A peristaltic pump's rotor squeezes a soft tube with three of these; 240 a year. Measure down from the underside of the rotor's cap.

Each turns on a steel stud, 4 across and 3.6 long, that hangs from the cap 9 from the pump's axis. A screw in the stud's end, with a head 5 across and 0.6 thick, keeps it on. The floor of the recess lies at 4.6. The rotor's hub leaves a pocket 11.4 across round each stud.

The tube lies against a sprung race and must be squeezed at 13.5 from the pump's axis. Flattened, it is 3.4 wide. The cap guides its upper edge; nothing yet stops it from slipping down. The rotor turns at up to 180 rpm without lubricant. Acid may drip on it, and it is taken off for cleaning.

Diameter follows from the race: 2 x (13.5 - 9) = 9. To keep the tube from slipping down, the lower end has a flange of 10.5, 0.6 thick, which still turns freely in the 11.4 pocket. Above it a land of 3.6 takes the 3.4 wide tube.

The height is 4.2, which leaves only 0.4 down to the recess's floor, so the 0.6 thick screw head needs room inside the roller. A counterbore of 5.5 x 0.75 takes it in. The roller then hangs on the head by its inner shoulder, with 0.15 of end play, and stays clear of the recess's floor.

Acetal runs dry on the steel stud, so the bore of 4.1 needs no bush. Strong acid attacks it, so drips should be rinsed off. It is turned from rod; the flange's end is faced and counterbored last.

The model, in FreeCAD:

```python
"""Roller. Its screw's head lies sunk in the flange. Origin: on its axis, in its lower end, 4.3 below the cap's underside; z points up."""

import FreeCAD as App
import Part
from FreeCAD import Vector

ROLLER_D, ROLLER_FLANGE, ROLLER_FLANGE_T, ROLLER_H = 9, 10.5, 0.6, 4.2  # a land of 3.6 for the pump's tube of 1.5 x 2.5, which is 3.4 wide when flat
STUD_D = 4
STUD_Z = 0.7
SLIM_HEAD_ROOM = 5.5
ROLLER_SINK = STUD_Z + 0.05


def turned(*outline):
    """A body of revolution about z from (radius, z) corners."""
    points = [Vector(x, 0, z) for x, z in outline]
    section = Part.Face(Part.makePolygon(points + points[:1]))
    return section.revolve(Vector(0, 0, 0), Vector(0, 0, 1), 360)


r, flange, hole, room = ROLLER_D / 2, ROLLER_FLANGE / 2, (STUD_D + 0.1) / 2, SLIM_HEAD_ROOM / 2
roller = turned((room, 0), (flange, 0), (flange, ROLLER_FLANGE_T / 2), (r, ROLLER_FLANGE_T), (r, ROLLER_H), (hole, ROLLER_H), (hole, ROLLER_SINK), (room, ROLLER_SINK))

result = roller
Part.show(result)
```
